An operator's box on a welding cell needs a front that carries its controls: one emergency stop with a 60 mm collar and four push buttons with 30 mm collars, all for 22.5 mm holes and clamped by nuts from behind. The box is 100 mm wide and 172 mm high with 7 mm corner radii. From its centre, four M4 threads lie 43 mm to each side and 79 mm up and down, in posts 13 mm square. Gloved hands strike the stop hard and must not hit a button by mistake. The box stands upright near weld spatter, and 40 are needed yearly.

Gloved use decides the layout. The stop sits alone, 32 mm above the centre. The four buttons form a square block below it, 19 mm to each side, at 24 and 60 mm under the centre. That leaves about 14 mm between the stop's collar and the nearest button, 8 mm between neighbours side by side, and 6 mm between the rows.

The lid is flat 3 mm aluminium sheet. It stays stiff under a blow to the stop and doesn't melt where spatter lands, as a plastic front could. Its outline follows the box, so no edge stands out to catch a sleeve.

Laser cutting makes the outline, the five 22.5 mm holes and the four 4.5 mm screw holes in one go. The lid is then tumbled to take off the sharp edges, and powder-coated.

CAD program (FreeCAD, mm):

```python
"""Button lid. Its back lies on z = 0 and y points up; the origin is 64 mm above the centre of the box's front."""

import FreeCAD as App
import Part
from FreeCAD import Vector

CLEAR = {3: 3.4, 4: 4.5, 5: 5.5, 6: 6.6, 8: 9, 10: 11, 12: 13.5, 16: 18}

BOX_SIZE = (100, 172, 66)
BOX_MID = -64
BOX_LID_T = 3
BOX_CORNERS = [(x * (BOX_SIZE[0] / 2 - 7), BOX_MID + y * (BOX_SIZE[1] / 2 - 7)) for x in (-1, 1) for y in (-1, 1)]
STOP_BUTTON_AT, BUTTONS_AT, BUTTON_HOLE = (0, -32), [(x, y) for y in (-88, -124) for x in (-19, 19)], 22.5  # IEC 60947-5-1

thickness = BOX_LID_T

lid = Part.makeBox(BOX_SIZE[0], BOX_SIZE[1], thickness, Vector(-BOX_SIZE[0] / 2, BOX_MID - BOX_SIZE[1] / 2, 0))
upright = [e for e in lid.Edges if abs(e.CenterOfMass.z - thickness / 2) < 1e-6]
lid = lid.makeFillet(7, upright)

holes = [Part.makeCylinder(BUTTON_HOLE / 2, thickness + 2, Vector(x, y, -1)) for x, y in [STOP_BUTTON_AT, *BUTTONS_AT]]
holes += [Part.makeCylinder(CLEAR[4] / 2, thickness + 2, Vector(x, y, -1)) for x, y in BOX_CORNERS]

result = lid.cut(holes)
Part.show(result)
```
